- The end of a robot arm, where users bolt on grippers. It also holds a socket and two buttons.
- Datum: the seat in the head's lower half, z toward the tool.
- Lower half: pilot bore 62 mm, 1.5 deep; eight M2.5 threads on a 69 mm circle, starting at 1.5 mm, with a 3 mm dowel on that circle, midway between two threads and opposite the socket, that rises to 9.5 mm.
- A clear ring, 78 mm across, lies from 1.5 to 5.5 mm. It is lit from a board inside, sealed by an O-ring on each face, inside the circle of the screws, and must bear no load.
- Board and plugs: 54 mm across, up to 9 mm.
- Tool face at 33.5 mm, to ISO 9409-1-50-4-M6: boss 63 h8, recess 31.5 H7, four M6 on 50 mm, 6 mm pin.
- Socket: M14 × 1 panel thread, collar 15.6 mm across. Buttons: M12 × 1, collar 14 mm across, a quarter turn to each side. All three need a flat seat 36 mm from the axis and reach in to 23 mm.
- 5 kg tool, 28 Nm peak, IP54; 2,000 yearly.

The standard face needs close bores and sound threads, so I turn this part from 6061-T6, mill the side seats and anodise it.

A room of 56 mm holds board, socket and buttons. It ends 5.5 mm behind the recess's floor, and the M6 holes stop 1.9 mm short of it, so no tool screw opens a leak. These holes must be finished with a flat-bottomed drill, as drawn: the point of a common one would go 1.5 mm deeper and leave only 0.4 mm.

A spigot of 61.96 mm stands on the lower half's seat and carries the load past the clear ring. Eight windows, each 10 mm wide, let the light out between the spigot's remaining columns.

The side wall is 8 mm thick at the flat seats, enough for the panel threads. The seats are 16 mm across, for socket and buttons alike.

Eight M2.5 screws stand outside the 63 mm boss. Their heads sink 0.5 mm below the shoulder round it, so a tool whose rim reaches down round the boss can't touch them. Their 5 mm counterbores just clear the boss.

CAD program (CadQuery, mm):

```python
"""Tool flange. Its spigot stands on the head's lower half, so that the clear ring bears no load; the light passes eight windows.
z runs toward the tool, and the brief's datum, the seat in the lower half, is at z = 13.5 (HEAD_PILOT_Z)."""

import cadquery as cq

WRIST_3 = 100
PITCH = {2: 0.4, 2.5: 0.45, 3: 0.5, 4: 0.7, 5: 0.8, 6: 1, 12: 1, 14: 1, 20: 1.5}
CLEARANCE = {2: 2.4, 2.5: 2.9, 3: 3.4, 4: 4.5, 5: 5.5, 8: 9}
SLIP = 0.04
LEAD, EDGE = 0.5, 0.3  # lead-in chamfer, broken edge


class SMALL:
    d, branch_z = 78, 53
    bolts = 8
    dowel, dowel_in = (3, 12), 4
    bolt_angle = 180 / bolts


HEAD_LENGTH = WRIST_3 - SMALL.branch_z
LIGHT_Z, LIGHT_T, HEAD_FACE = 15, 4, 41
HEAD_PCD, HEAD_SCREW, HEAD_SCREW_SEAT, HEAD_SPOT_D = 69, (2.5, 30), 38, 5
ISO_BOSS_D, ISO_RECESS_D, ISO_RECESS_DEPTH, ISO_PCD, ISO_THREAD, ISO_THREAD_DEPTH, ISO_PIN_D, ISO_PIN_DEPTH = 63, 31.5, 6, 50, 6, 8, 6, 6
PORT_Z, PORT_SEAT, PORT_SPOT_D = 28, 36, 16
SOCKET_THREAD, BUTTON_THREAD = 14, 12
HEAD_ROOM_D, HEAD_ROOM_TOP, HEAD_PILOT_D, HEAD_PILOT_Z, WINDOW_W = 56, 35.5, 62, 13.5, 10

rim, pilot, boss, recess = SMALL.d / 2, (HEAD_PILOT_D - SLIP) / 2, ISO_BOSS_D / 2 - 0.01, ISO_RECESS_D / 2
light_top = LIGHT_Z + LIGHT_T

flange = (
    cq.Workplane("XZ")
    .polyline([
        (0, HEAD_ROOM_TOP),
        (HEAD_ROOM_D / 2, HEAD_ROOM_TOP),
        (HEAD_ROOM_D / 2, HEAD_PILOT_Z),
        (pilot - EDGE, HEAD_PILOT_Z),
        (pilot, HEAD_PILOT_Z + EDGE),
        (pilot, light_top),
        (rim, light_top),
        (rim, HEAD_FACE - 1),
        (rim - 1, HEAD_FACE),
        (boss, HEAD_FACE),
        (boss, HEAD_LENGTH - LEAD),
        (boss - LEAD, HEAD_LENGTH),
        (recess + LEAD, HEAD_LENGTH),
        (recess, HEAD_LENGTH - LEAD),
        (recess, HEAD_LENGTH - ISO_RECESS_DEPTH),
        (0, HEAD_LENGTH - ISO_RECESS_DEPTH),
    ])
    .close()
    .revolve(360, (0, 0), (0, 1))
)

# windows for the light
windows = (
    cq.Workplane("XY", origin=(0, 0, HEAD_PILOT_Z))
    .polarArray(HEAD_ROOM_D / 2, 0, 360, SMALL.bolts)
    .rect(WINDOW_W, WINDOW_W)
    .extrude(light_top - HEAD_PILOT_Z)
)
flange = flange.cut(windows)

# head screws
flange = (
    flange.copyWorkplane(cq.Workplane("XY", origin=(0, 0, HEAD_FACE)))
    .polarArray(HEAD_PCD / 2, SMALL.bolt_angle, 360, SMALL.bolts)
    .cboreHole(CLEARANCE[HEAD_SCREW[0]], HEAD_SPOT_D, HEAD_FACE - HEAD_SCREW_SEAT, HEAD_FACE - light_top)
)

# tool's threads and pin
tool_face = cq.Workplane("XY", origin=(0, 0, HEAD_LENGTH))
flange = (
    flange.copyWorkplane(tool_face)
    .polarArray(ISO_PCD / 2, 45, 360, 4)
    .cboreHole(ISO_THREAD - PITCH[ISO_THREAD], ISO_THREAD, ISO_THREAD_DEPTH, ISO_THREAD_DEPTH + 1.6)
)
flange = (
    flange.copyWorkplane(tool_face)
    .pushPoints([(0, -ISO_PCD / 2)])
    .hole(ISO_PIN_D, ISO_PIN_DEPTH + 1)
)

# The tool socket, and a button at each side of it.
for plane, origin, d in (
    ("YZ", (rim, 0, PORT_Z), SOCKET_THREAD),
    ("ZX", (0, rim, PORT_Z), BUTTON_THREAD),
    ("XZ", (0, -rim, PORT_Z), BUTTON_THREAD),
):
    flange = (
        flange.copyWorkplane(cq.Workplane(plane, origin=origin))
        .pushPoints([(0, 0)])
        .cboreHole(d, PORT_SPOT_D, rim - PORT_SEAT, rim - HEAD_ROOM_D / 2 + 2)
    )

# head dowel, from below
dowel_hole = (
    cq.Workplane("XY", origin=(-HEAD_PCD / 2, 0, light_top))
    .circle((SMALL.dowel[0] + 0.1) / 2)
    .extrude(SMALL.dowel_in + 1)
)
flange = flange.cut(dowel_hole)

result = flange
```
